Each corner of a 23 g quadcopter stands on one of these, which is also its bumper. Use the motor axis as datum, x outward along the aircraft's diagonal, floor at z = 0.

The motor is a 6.0 mm can, and the leg goes on from above. Round it, the lower body leaves a space out to radius 4.45 mm, from z 20.3 to 25.2, over 110° either side of x. The upper body then closes at z 25.2. It has a counterbore of 3.53 mm radius up to z 26.6 and, toward x, a tapered notch 2 mm wide and 1.1 mm high.

The propeller turns below, 31.4 mm across, between z 6 and 13. Nothing may touch it. Keep within 16.5 mm of the motor axis, measured along the sides of the aircraft's square, which lie at 45° to x.

A landing pushes up on the foot with 3.25 N; wall knocks come from any side. We need 400,000 a year.

A bumper should bend and return, so I choose PP, injection moulded in one piece with collar and foot.

The collar wraps about 220° and has a 5.94 mm bore, so it grips the 6.0 can. A rim of 3.48 mm radius rises into the counterbore; once the body is closed, the collar cannot spread. A key 1.8 mm wide fits the notch and sets the direction.

From the collar the leg bows out above the propeller and comes down outside it, about 1.4 mm clear of the blade tips. It tapers from 4.6 mm wide near the collar to about 3 mm at the ankle. At 8 mm from the axis it is 4 × 2.05 mm. There the landing gives 3.25 × 11.4 = 37 N mm, or about 23 MPa on an ellipse, and about as much beside the root's window; PP yields near 30. A hard knock can still close the gap.

The T-shaped foot is about 11 mm across, for a steady stance.

CAD program (CadQuery, mm):

```python
"""Leg."""

import math
import cadquery as cq

SPLIT = 25.2  # seam of the two shells
DRAFT = 0.7  # of the key's outer face, degrees
POD_R = 4.45
COLLAR_Z = 20.3  # lower edge of the leg's collar
COLLAR_ANGLE = 110  # how far it wraps to each side
COLLAR_KEY = (1.8, 1, 10)  # the tab that clocks it in the upper body: width, height, lean of its sides
COLLAR_LIP = (3.48, 1.3)  # rim on the collar that the upper body locks in: radius, height
COLLAR_GRIP = 0.06  # its bore is so much under the can's diameter
MOTOR_D = 6
LEG = [(3.5, 22.8, 5.3, 3.6), (5.2, 22.9, 4.6, 2.7), (7.5, 22.5, 4, 2.1), (10, 21.5, 3.8, 1.9), (12.5, 19.7, 3.6, 1.9), (14.8, 16.9, 3.4, 1.9), (16.6, 13.3, 3.25, 1.85), (17.9, 9.2, 3.1, 1.75), (18.8, 5, 3.05, 1.65), (19.4, 1.1, 3.2, 1.6)]
LEG_PANEL = (0.15, 0.72, 3, 0.3)  # the sunk panel on its back: from and to (shares of the length), width, depth
LEG_WINDOW = (5.25, 1, 1.4, 0.35)  # through the root: distance, length, width, corner radius
FOOT_R = 0.8
FOOT = [(19.6, 0, 2.2, 0.92), (19.5, 1.5, 1.9, 0.82), (19.2, 2.3, 1.15, 0.8), (18.5, 3.5, 0.85, 0.8), (17.2, 4.9, 0.8, 0.8), (16.85, 5.25, 0.55, 0.55)]  # x, y, rise, half thickness


def slope(degrees):
    return math.tan(math.radians(degrees))


def even(rows, count):
    """Rows at even steps, on curves that pass through the given ones and never overshoot them."""
    steps = [math.hypot(b[0] - a[0], max(abs(v - u) for u, v in zip(a[1:4], b[1:4]))) for a, b in zip(rows, rows[1:])]
    rates = [[(v - u) / h for u, v in zip(a, b)] for a, b, h in zip(rows, rows[1:], steps)]
    slopes = [rates[0], *([2 * p * q / (p + q) if p * q > 0 else 0 for p, q in zip(a, b)] for a, b in zip(rates, rates[1:])), rates[-1]]
    out = []
    for i in range(count):
        s, k = i * sum(steps) / (count - 1), 0
        while k < len(steps) - 1 and s > steps[k]:
            s, k = s - steps[k], k + 1
        t, h = s / steps[k], steps[k]
        out.append(tuple((1 + 2 * t) * (1 - t) ** 2 * a + t * (1 - t) ** 2 * h * p + t * t * (3 - 2 * t) * b + t * t * (t - 1) * h * q
                         for a, b, p, q in zip(rows[k], rows[k + 1], slopes[k], slopes[k + 1])))
    return out


def neighbours(rows):
    """Each row with the one before and the one after it."""
    return zip([rows[0], *rows], rows, [*rows[1:], rows[-1]])


def arch(plane, half, high, full):
    """Half a superellipse on the plane's x axis."""
    turns = [k * math.pi / 400 for k in range(401)]
    rise = [abs(math.sin(t)) ** (2 / full) if 0 < k < 400 else 0 for k, t in enumerate(turns)]
    fine = [cq.Vector(half * math.copysign(abs(math.cos(t)) ** (2 / full), math.cos(t)), high * r, 0) for t, r in zip(turns, rise)]
    run = [0]
    for a, b in zip(fine, fine[1:]):
        run.append(run[-1] + (b - a).Length)
    points, i = [fine[0]], 0
    for k in range(1, 14):
        s = run[-1] * k / 14
        while run[i + 1] <= s:
            i += 1
        points.append(fine[i] + (fine[i + 1] - fine[i]) * ((s - run[i]) / (run[i + 1] - run[i])))
    points.append(fine[-1])
    ways = [cq.Vector(0, way * high, 0).normalized() * (run[-1] / 14) for way in (1, -1)]
    edge = cq.Edge.makeSpline(points, tangents=ways, parameters=[float(k) for k in range(15)], scale=False)
    return edge.moved(cq.Location(plane))


def leg_stations(count):
    """Along the leg: a plane with x out of its back and y across it, the width and the thickness."""
    return [(cq.Plane((r[0], 0, r[1]), xDir=(a[1] - b[1], 0, b[0] - a[0]), normal=(b[0] - a[0], 0, b[1] - a[1])), r[2], r[3]) for a, r, b in neighbours(even(LEG, count))]


def oval(plane, half_x, half_y, full):
    return cq.Wire.assembleEdges([arch(plane, half_x, way * half_y, full) for way in (1, -1)])


def leg_panel(narrower, sunk):
    """A round-nosed body along the leg's back: the recess, or the crowned strip that lies in it."""
    start, end, width, depth = LEG_PANEL
    stations, wires = leg_stations(201), []
    for share, wide in ((0, 0.25), (0.01, 0.58), (0.025, 0.82), (0.05, 0.97), *((0.05 + k * (end - start - 0.05) / 8, 1 - 0.03 * k) for k in range(1, 9))):
        plane, _, thick = stations[round((start + share + narrower / 60) * 200)]
        fade = (share / (end - start)) ** 3
        middle = thick / 2 + (0.9 - depth + 0.5 * fade if sunk else -0.62 - 0.1 * fade)
        shifted = cq.Plane(plane.toWorldCoords((middle, 0, 0)), xDir=plane.xDir, normal=plane.zDir)
        wires.append(oval(shifted, 0.9 if sunk else 0.7, wide * (width - narrower) / 2, 5 if sunk else 2.4))
    return cq.Solid.makeLoft(wires)


def foot():
    rows = even([(-y, x, rise, half) for x, y, rise, half in FOOT[:0:-1]] + [(y, x, rise, half) for x, y, rise, half in FOOT], 27)
    wires = []
    for a, (y, x, rise, half), b in neighbours(rows):
        plane = cq.Plane((x, y, FOOT_R), xDir=(a[0] - b[0], b[1] - a[1], 0), normal=(b[1] - a[1], b[0] - a[0], 0))
        wires.append(cq.Wire.assembleEdges([arch(plane, half, rise, 2), arch(plane, half, -min(rise, FOOT_R), 2)]))
    return cq.Solid.makeLoft(wires)


bore, middle, top = (MOTOR_D - COLLAR_GRIP) / 2, LEG[1][1], SPLIT - 0.02
lip, lip_top = COLLAR_LIP[0], SPLIT + COLLAR_LIP[1]

# key
key_width, key_height, key_lean = COLLAR_KEY
key_foot, key_top = key_width / 2, key_width / 2 - key_height * slope(key_lean)
key_outline = (
    cq.Workplane("YZ")
    .polyline([(-key_foot, SPLIT - 0.1), (key_foot, SPLIT - 0.1), (key_top, SPLIT + key_height), (-key_top, SPLIT + key_height)])
    .close()
    .extrude(POD_R)
)
key = (
    cq.Workplane("XY", origin=(0, 0, top - 0.1))
    .circle(POD_R - 0.05)
    .extrude(key_height + 0.2, taper=DRAFT)
    .intersect(key_outline)
)

# collar and its rim
collar = (
    cq.Workplane("XZ")
    .polyline([(2, COLLAR_Z), (POD_R - 0.07, COLLAR_Z), (POD_R, middle), (POD_R - 0.04, top), (lip, top), (lip - 0.04, lip_top - 0.25), (lip - 0.15, lip_top), (2, lip_top)])
    .close()
    .revolve(2 * COLLAR_ANGLE - 1.2, (0, 0, 0), (0, 1, 0))
    .rotate((0, 0, 0), (0, 0, 1), 0.6 - COLLAR_ANGLE)
)

leg = cq.Solid.makeLoft([oval(plane, thick / 2, width / 2, 2.7) for plane, width, thick in leg_stations(18)])
can = cq.Workplane("XY", origin=(0, 0, middle)).cylinder(10, bore)
lead_in = cq.Solid.makeCone(bore + 0.3, bore, 0.5, pnt=cq.Vector(0, 0, COLLAR_Z))  # lead-in over the can
window = (
    cq.Workplane("XY", origin=(LEG_WINDOW[0], 0, middle))
    .box(LEG_WINDOW[1], LEG_WINDOW[2], 4.4)
    .edges("|Z")
    .fillet(LEG_WINDOW[3])
)

result = (
    key.union(collar)
    .union(cq.Workplane(obj=leg))
    .cut(cq.Workplane(obj=leg_panel(0, True)))
    .union(cq.Workplane(obj=leg_panel(0.55, False)))
    .union(cq.Workplane(obj=foot()))
    .cut(can)
    .cut(cq.Workplane(obj=lead_in))
    .cut(window)
)
```
